Please design the sliding seal for a 1 mL glass syringe that doses acids, peroxide and bleach. It sits on the end of a steel plunger, which must stay dry. Measurements run down from the plunger's end.

The plunger is 5 across. A groove from 1.05 to 2.55, 3.5 across at its floor, holds a 3.5 × 1 O-ring. A neck 4 across runs from 4.3 to 5.8. The glass bore is 6.5. At the top of the stroke, the syringe's head is 1.5 above the plunger's end.

The stroke is 30 mm at up to 25 mm/s. The drive can push or pull with 60 N before it stalls, and a blocked line then reaches 18 bar. The seal must not come off when the syringe fills, and it must keep its grip on the glass as it wears. For 200 instruments with two syringes each, that is 400 a year.

PTFE slides dry on glass and stands the reagents, but it has little spring of its own. The O-ring supplies that: in the tip's 5 mm socket its 1 mm cord is squeezed to 0.75 and keeps pushing the wall outward.

So the sealing land sits right over the ring. It is 1.5 wide and 6.56 across, 0.06 tight in the glass, on a wall of 0.78. The rest of the body is 6.3 across and stays clear of the bore, which limits drag.

The crown is 1.2 thick over the plunger's end. It covers the steel and leaves 0.3 at the top of the stroke, so little liquid stays behind.

The tip is turned with its skirt open: 5 inside, and 7 outside for 1.1 from its end, then tapering to 6.3 at 1.9, which gives enough PTFE to fill the neck. It is pushed over the ring, and the skirt is then swaged into the plunger's neck. A pull of 60 N presses it on the neck's shoulder, π/4 × (5² − 4²) = 7.1 mm², with 8.5 MPa; this hold is to be tested. No glue or thread is needed.

The model, in CadQuery:

```python
"""Plunger tip. A PTFE cap; the O-ring inside keeps its land against the glass, and its skirt is swaged into the plunger's neck.
Drawn as swaged; z runs up from the skirt's end, and the plunger's end lies at z = 5.8."""

import cadquery as cq

SYRINGE_BORE = 6.5
PLUNGER_D = 5
TIP_LENGTH = 7
TIP_SOCKET = 5.8
PLUNGER_NECK = (4, 1.5)
TIP_RING_Z = 4
TIP_RING_GROOVE = 1.5


def lathe_body(profile):
    """Revolves corners (diameter, z) about z."""
    return (
        cq.Workplane("XZ")
        .polyline([(d / 2, z) for d, z in profile])
        .close()
        .revolve(360, (0, 0, 0), (0, 1, 0))
    )


TIP_LAND = (TIP_RING_Z - TIP_RING_GROOVE / 2, TIP_RING_Z + TIP_RING_GROOVE / 2)
TIP_D = SYRINGE_BORE + 0.06
TIP_BODY = SYRINGE_BORE - 0.2
TIP_CROWN = [(TIP_BODY, TIP_LAND[0] - 0.5), (TIP_D, TIP_LAND[0]), (TIP_D, TIP_LAND[1]), (TIP_BODY, TIP_LAND[1] + 0.5),
             (TIP_BODY, TIP_LENGTH - 0.3), (TIP_BODY - 0.6, TIP_LENGTH), (0, TIP_LENGTH), (0, TIP_SOCKET), (PLUNGER_D, TIP_SOCKET)]
SKIRT_SHUT = [(PLUNGER_D, PLUNGER_NECK[1]), PLUNGER_NECK, (PLUNGER_NECK[0], 0), (TIP_BODY, 0)]

tip = lathe_body([*SKIRT_SHUT, *TIP_CROWN])

result = tip
```
